Design the part that ends the volume dial's travel in an adjustable pipette, both ways, without letting the stop nut screw itself tight. It is fixed to the dial's spindle and turns with it.

Distances in mm down from the spindle's 7 mm shoulder; the thread below that is M6 × 0.75:
- The nut is 8.2 across, does not turn, and climbs the same thread. Its dog is 2 high and 30° wide and reaches a radius of 5.3. The dog's top is at 4.7 for 5 ml and at 15.95 for 0.5 ml, 15 turns away.
- The dial must run a little past each setting, but under half a turn.
- An outer ring turns on this part. Its bore narrows from 13.5 at 9.4 to 13.3 at its floor, 20.2.
- A wire hoop, 0.6 thick and 12.7 inside, grips it at 8.7.
- A deck lies 0.2 above the shoulder.

A clutch limits the torque to an estimated 100 N·mm. Steam at 121 °C; 20,000 a year.

A nut that runs against a face jams on its thread. Here a dog on the sleeve meets the nut's dog flank to flank instead, 150° past each end setting.

The dogs lap by 0.45 mm. On the pass before, the nut has still 300° to go, which is 0.625 mm of travel, so they clear by 0.17 mm. At 100 N·mm the flanks carry 100 / 4.8 = 21 N on 0.47 mm², or 44 MPa, which glass-filled PPS stands.

Both dogs are the ends of one 30° rib inside the sleeve. A window through the wall removes the rib between them, so a single mould slide sets where both dogs end. The sleeve sits on the nut's own thread, screwed tight against the shoulder. The stop past 0.5 ml turns it the loosening way, so a heat-resistant thread locker secures it. The moulded threads therefore fix where the dogs meet, wherever the spindle's thread starts.

The outside is 13.2 mm, a running fit in the ring. A groove 0.25 mm deep keeps the wire hoop at its height. The thread's core unscrews from the top.

The part in CadQuery (millimetres):

```python
"""Stop sleeve. Turns with the spindle; at each end of the range a dog meets the nut's, flank on flank, so that nothing screws tight.
It sits on the nut's own thread, which keeps the dogs in step.

Z runs up from the sleeve's lower end, 19.8 below the spindle's shoulder. FIRST_STOP, HEAD_H, NUT_H, STOP_H and DRAG_H are heights
above a level 51.2 below that shoulder."""

import cadquery as cq

STROKE = 12.5
SPINDLE_THREAD = 6
PITCH = 0.75
TURNS = 15
DOG_ANGLE, DOG_LAP, DOG_L = 15, 0.45, 2  # the end stops: half angle, and how deep they meet
SPARE = 180 - 2 * DOG_ANGLE
OVERRUN = PITCH * SPARE / 360
NUT_TRAVEL = TURNS * PITCH + OVERRUN
FIRST_STOP = 16
HEAD_T = 1.5
HEAD_H = FIRST_STOP + STROKE
NUT_H = HEAD_H + HEAD_T
NUT_L = 16.5
NUT_R = 4.1
STOP_H, STOP_L, STOP_HUB, STOP_R = 31.4, 19.8, 4, 6.6
DRAG_H = 42.5
DRAG_WIRE = 0.6
DRAG_R = 6.65


def profile(*points):
    """The half section (r, z) of a round piece."""
    return cq.Workplane("XZ").polyline(points).close()


def dog(inner, outer, low, high, toward):
    block = profile((inner, low), (outer, low), (outer, high), (inner, high)).revolve(2 * DOG_ANGLE, (0, 0), (0, 1))
    return block.rotate((0, 0, 0), (0, 0, 1), toward - DOG_ANGLE)


def dog_window():
    """Between the stop sleeve's two dogs."""
    top = NUT_H + NUT_L - STOP_H
    return dog(NUT_R + 0.15, STOP_R + 1, top - DOG_L - NUT_TRAVEL + DOG_LAP, top + OVERRUN - DOG_LAP, 180)


hub, groove, floor = STOP_L - STOP_HUB, DRAG_H - STOP_H, DRAG_R - DRAG_WIRE / 2
sleeve = (
    profile((STOP_R - 1, 0), (STOP_R - 0.3, 0), (STOP_R, 0.5), (STOP_R, groove - 0.4), (floor, groove - 0.35),
            (floor, groove + 0.35), (STOP_R, groove + 0.4), (STOP_R, hub + 1.4), (5, hub + 1.6), (5, STOP_L),
            (SPINDLE_THREAD / 2, STOP_L), (SPINDLE_THREAD / 2, hub), (STOP_R - 1.15, hub))
    .revolve(360, (0, 0), (0, 1))
    .union(dog(NUT_R + 0.15, STOP_R - 0.6, 0, hub, 180))
    .cut(dog_window())
)

result = sleeve
```
